- Front half of a reception robot's torso skin; 200 a year, indoors, touched by visitors.
- Datum: floor under the neck; x left, y back, z up, in mm.
- Meets the back skin in the plane y 0, from z 273 to 807. A strip bonded inside each seam, up to z 568, takes the back skin's screws, and its foot grips a plate at the waist.
- Two steel ribs end in flanges whose front faces lie in a plane through (0, -72, 779), leaning back 21°. M4 screws at x ±96, 166 and 240 down the slope, clamp this skin between the flanges and a flat chest unit.
- The chest unit's screw heads and lead hole need access within x ±42, z 584 to 718.
- The head, a ball of radius 162, turns about z 900.
- Shoulder parts fill a 49.5 circle at z 720 on y 0. Inside, brackets and their screws reach x ±183, y ±30, z 748. The arms' inner faces hang at x ±254 down to z 620, then curve in to x ±215 at z 377, where they end.
- Three sonars at z 406, x 0 and ±73, each with two 16 mm eyes 24 apart. A bezel 216 x 46, centred on the sonars, is bonded over the skin. One 6 mm microphone at z 450.
- Load: a 50 N press on the chest unit, passed to the ribs.

A skin over 500 mm high, 200 times a year, points to vacuum forming: ABS with a 3 mm wall, routed and drilled. The draw stretches the sheet to over 1.5 times its area, so a 3 mm sheet would end under 2 mm on average; it takes one of about 5 mm. The ribs take the press, so the skin only has to bear clamping at four screws; the seam strips hold its lower part.

The parting plane runs through the shoulders. From there the flanks start with 3° of draft and the shell draws forwards. It is 440 wide at the chest, which clears the brackets inside and leaves 34 mm to each arm, or 30 at the arm's tip, and it narrows to about 310 at the bottom.

The chest is a flat that leans 21° with the ribs. Its rim has a 10 mm radius, because a sharp crease does not form true. A 140 x 160 window gives access to the chest unit. The flat's upper edge would run into the head's ball, so it is cut back on a 172 radius about z 928, which leaves 3 mm to the ball.

Half of each 52 mm shoulder hole lies in this shell. It leaves 1.25 mm round the shoulder parts. A 50 mm hole would leave 0.25 mm, less than the 0.5 mm or so by which a routed edge on a formed skin can stray, so they might foul. The back skin's designer is asked to make the other half 52 mm too. The sonar eyes get 17 mm holes. A 1 mm high bead runs along the belt on each side of the sonars.

CAD program (build123d, mm):

```python
"""Torso front."""

import math
from functools import cache
from build123d import *

WALL = 3  # of formed ABS
DRAFT = 3
SEAM = 0.25  # each shell ends so far from its parting
THROUGH = 234  # a cut so deep passes any shell
CLEAR = {3: 3.4, 4: 4.5, 5: 5.5, 6: 6.6}  # clearance holes
WAIST_ROWS = [(262, 152, 159, 110, 20, 132), (330, 173, 182, 127, 17, 147), (404, 191, 200, 137, 13, 160)]
CHEST_ROWS = [WAIST_ROWS[-1], (470, 205, 199, 124, 12, 168), (560, 216, 195, 92, 10, 174), (640, 220, 197, 58, 5, 176), (715, 216, 186, 44, 0, 174),
              (755, 209, 174, 44, 0, 168), (780, 195, 163, 44, 0, 161), (794, 171, 153, 44, 0, 153), (800, 150, 145, 44, 0, 145), (807, 141, 141, 44, 0, 141), (818, 140, 140, 44, 0, 140)]
TORSO_Z, TORSO_TRIM = (273, 807), 5  # the formed shells run on so far, and are trimmed
BACK_Y = 142  # flat of the back skin, for a hatch
CHEST_TOP, CHEST_LEAN, CHEST_RIM_R = (0, -75, 780), 21, 10  # the flat that carries the chest unit
CHEST_WINDOW = (140, 575, 735)  # width, from, to
CHEST_SCREWS = [(96, -166), (96, -240)]
SONAR_Z, SONAR_X, SONAR_PITCH, SONAR_D, SONAR_BEZEL = 406, 73, 24, 16, (216, 46, 2.5)
BELT_BEAD = (7, 1)  # along the belt, from each end of the sonar bezel to the flank: radius, height
MIC_Z, MIC_D = 450, 6
HATCH_Z = 604
SHOULDER_Z = 720
SHOULDER_HOLE = 52  # 1.25 clear all round, as a routed edge can stray by 0.5
HEAD_Z = 900
HEAD_R = 162
UP = (0, 0, 1)
BACK = (0, 1, 0)
LEFT = (1, 0, 0)
RIGHT = (-1, 0, 0)
SIDES = (1, -1)


def sin(degrees):
    return math.sin(math.radians(degrees))


def cos(degrees):
    return math.cos(math.radians(degrees))


def tan(degrees):
    return math.tan(math.radians(degrees))


def at(point, way=UP, across=None):
    """A place whose z points along way, and whose x along across."""
    return Location(Plane(point, x_dir=across, z_dir=way))


def outward(side, x, y, z):
    """A place on the left (1) or right (-1), whose z points away from the robot and whose x up."""
    return at((side * x, y, z), (side, 0, 0), UP)


def both(points):
    return [(side * x, y) for side in SIDES for x, y in points]


def spots(frames, points, z=0, way=UP):
    """The places of fasteners: each point in each frame, with the head toward way."""
    return [frame * at((x, y, z), way) for frame in frames for x, y in points]


def through_rows(rows, count):
    """Rows at even steps, on curves that pass through the given ones and never overshoot them."""
    steps = [math.dist(a[:2], b[:2]) for a, b in zip(rows, rows[1:])]
    rates = [[(v - u) / h for u, v in zip(a, b)] for a, b, h in zip(rows, rows[1:], steps)]
    slopes = [rates[0], *([2 * p * q / (p + q) if p * q > 0 else 0 for p, q in zip(a, b)] for a, b in zip(rates, rates[1:])), rates[-1]]
    out = []
    for i in range(count):
        s, k = i * sum(steps) / (count - 1), 0
        while k < len(steps) - 1 and s > steps[k]:
            s, k = s - steps[k], k + 1
        t, h = s / steps[k], steps[k]
        out.append([(1 + 2 * t) * (1 - t) ** 2 * a + t * (1 - t) ** 2 * h * p + t * t * (3 - 2 * t) * b + t * t * (t - 1) * h * q
                    for a, b, p, q in zip(rows[k], rows[k + 1], slopes[k], slopes[k + 1])])
    return out


def torso_section(z, half, front, flank, crease, back, side):
    """25 points round the front (side -1) or back (1): an arc for each flank, and one across the middle."""
    depth, flank, crease = (front, flank, crease) if side < 0 else (back, 0.45 * back, 0)
    start, turn = 90 - DRAFT, 30
    for _ in range(40):  # how far the flank turns, so that the arcs meet at the crease's angle
        x = half - flank / tan(start - turn / 2)
        sweep = 2 * math.degrees(math.atan((depth - flank) / x))
        turn = (turn + start - crease - sweep) / 2
    flank_r, middle_r = flank / (cos(start - turn) - cos(start)), x / sin(sweep)
    points = [(half - flank_r * (sin(start) - sin(start - turn * k / 6)), flank_r * (cos(start - turn * k / 6) - cos(start))) for k in range(6)]
    points += [(middle_r * sin(sweep * k / 6), depth - middle_r * (1 - cos(sweep * k / 6))) for k in range(6, -1, -1)]
    points += [(-u, v) for u, v in points[-2::-1]]
    return [Vector(side * u, side * v, z) for u, v in points]


@cache
def torso_row(z):
    return min(through_rows(WAIST_ROWS, 600) + through_rows(CHEST_ROWS, 600), key=lambda row: abs(row[0] - z))


def on_belly(x, z):
    """A place on the front of the torso, facing level and outward."""
    points = torso_section(*torso_row(z), -1)
    radius = Edge.make_three_point_arc(points[6], points[12], points[18]).radius
    heading = math.degrees(math.asin(x / radius))
    return at((x, points[12].Y + radius * (1 - cos(heading)), z), (sin(heading), -cos(heading), 0), (cos(heading), sin(heading), 0))


CHEST = at(CHEST_TOP, (0, -cos(CHEST_LEAN), sin(CHEST_LEAN)), LEFT)
HATCH_AT = at((0, BACK_Y, HATCH_Z), BACK, RIGHT)
SONARS = [on_belly(x, SONAR_Z) for x in (0, SONAR_X, -SONAR_X)]
BELLY_MIC = on_belly(0, MIC_Z)


def holes(places, diameter, depth=None):
    """Holes in the piece being built, so deep to both sides of each place."""
    with Locations(*places):
        Hole(diameter / 2, depth)


def sunk(rows, wall, closed=False):
    """The rows of a surface, moved in by wall along its normals."""
    def way(line, k, wraps):
        before, after = (line[k - 1], line[(k + 1) % len(line)]) if wraps else (line[max(k - 1, 0)], line[min(k + 1, len(line) - 1)])
        return sum((step.normalized() for step in (line[k] - before, after - line[k]) if step.length), Vector())

    columns = list(zip(*rows))
    return [[p - way(row, j, closed).cross(way(columns[j], i, False)).normalized() * wall for j, p in enumerate(row)] for i, row in enumerate(rows)]


def curve(points, closed=False):
    return Edge.make_spline(points, periodic=closed, parameters=list(range(len(points) + closed)))


def keep(x=(-999, 999), y=(-999, 999), z=(-999, 1999)):
    """Trims the piece being built to these limits."""
    add(Solid.make_box(x[1] - x[0], y[1] - y[0], z[1] - z[0], Plane((x[0], y[0], z[0]))), mode=Mode.INTERSECT)


def rounded(width, low, high, radius, plane):
    """A window, centred on x = 0."""
    with BuildSketch(plane) as window:
        with Locations((0, (low + high) / 2)):
            RectangleRounded(width, high - low, radius)
    return window.sketch


@cache
def torso_body(side, wall):
    """The front (side -1) or the back (1), with a crease at the belt, and flattened for the chest unit or, behind, for a hatch."""
    waist, chest = through_rows(WAIST_ROWS, 6), through_rows(CHEST_ROWS, 44)
    rows = sunk([torso_section(*row, side) for row in waist + chest[1:]], wall)
    for end in (0, -1):
        rows[end] = [Vector(p.X, p.Y, rows[end][0].Z) for p in rows[end]]
    wires = []
    for row in rows:
        row = [Vector(row[0].X, 0, row[0].Z), *row[1:-1], Vector(row[-1].X, 0, row[-1].Z)]
        wires.append(Wire([curve(row[:7]), curve(row[6:19]), curve(row[18:]), Edge.make_line(row[-1], row[0])]))
    belt = len(waist) - 1
    skin = [*Shell.make_loft(wires[:belt + 1]).faces(), *Shell.make_loft(wires[belt:]).faces(), Face(wires[0]), Face(wires[-1])]
    with BuildPart() as body:
        add(Solid(Shell(skin)).fix())
        split(bisect_by=Plane(CHEST if side < 0 else HATCH_AT).offset(-wall), keep=Keep.BOTTOM)
    return body.part


@cache
def beaded_torso(side, wall):
    """The front has the belt's two beads, which run out just short of the sonar bezel."""
    if side > 0:
        return torso_body(side, wall)
    (radius, height), points = BELT_BEAD, torso_section(*WAIST_ROWS[-1], side)
    belt, crease = Edge.make_three_point_arc(*points[6:19:6]), points[18]
    run_out = on_belly(SONAR_BEZEL[0] / 2 + WALL, crease.Z).position
    with BuildPart() as beads:
        with BuildSketch(Plane.XZ.offset(-crease.Y - 2 * radius)):
            with Locations((0, crease.Z)):
                Rectangle(2 * (crease.X - wall), 4 * radius)
        extrude(amount=crease.Y + 2 * radius - run_out.Y - wall, taper=DRAFT)
        with Locations(belt.arc_center):
            Torus(belt.radius + height - radius, radius - wall, mode=Mode.INTERSECT)
    with BuildPart() as body:
        add(torso_body(side, wall))
        add(beads.part)
    return body.part


def with_round_rim(front, *walls):
    """The front of the torso, with the rim of its flat rounded on the skins that lie so deep."""
    with BuildPart() as body:
        add(front)
        split(bisect_by=Plane.XY.offset(TORSO_Z[1] + TORSO_TRIM), keep=Keep.BOTTOM)
        for wall in walls:
            flat = min(body.faces().filter_by(Plane(CHEST)), key=lambda face: abs(Plane(CHEST).to_local_coords(face.center()).Z + wall))
            fillet(flat.edges().sort_by(SortBy.LENGTH)[-1], CHEST_RIM_R - wall)
    return body.part


def torso_shell(side):
    with BuildPart() as shell:
        add(beaded_torso(side, 0))
        add(beaded_torso(side, WALL), mode=Mode.SUBTRACT)
        if side < 0:
            add(with_round_rim(shell.part, 0, WALL), mode=Mode.REPLACE)
        keep(y=(SEAM, 999) if side > 0 else (-999, -SEAM), z=TORSO_Z)
        holes([outward(s, CHEST_ROWS[4][1], 0, SHOULDER_Z) for s in SIDES], SHOULDER_HOLE, 16)
    return shell.part


def chin_room():
    """The flat of the chest is cut back round the head."""
    with BuildSketch(Plane.XZ) as room:
        with Locations(Pos(0, HEAD_Z + 28) * Rot(0, 0, 90)):
            Circle(HEAD_R + 10)
    return room.sketch


def sonar_holes():
    return [place * Pos(side * SONAR_PITCH / 2, 0) for place in SONARS for side in SIDES]


def way(frame, x=0, y=0, z=1):
    return [round(v, 5) for v in (frame * Pos(x, y, z)).position - frame.position]


with BuildPart() as shell:
    add(torso_shell(-1))
    extrude(rounded(*CHEST_WINDOW, 12, Plane.XZ), amount=THROUGH, mode=Mode.SUBTRACT)
    extrude(chin_room(), amount=THROUGH, mode=Mode.SUBTRACT)
    holes(spots([CHEST], both(CHEST_SCREWS)), CLEAR[4], 6)
    holes(sonar_holes(), SONAR_D + 1, 10)
    holes([BELLY_MIC], MIC_D + 0.1, 6)

result = shell.part
```
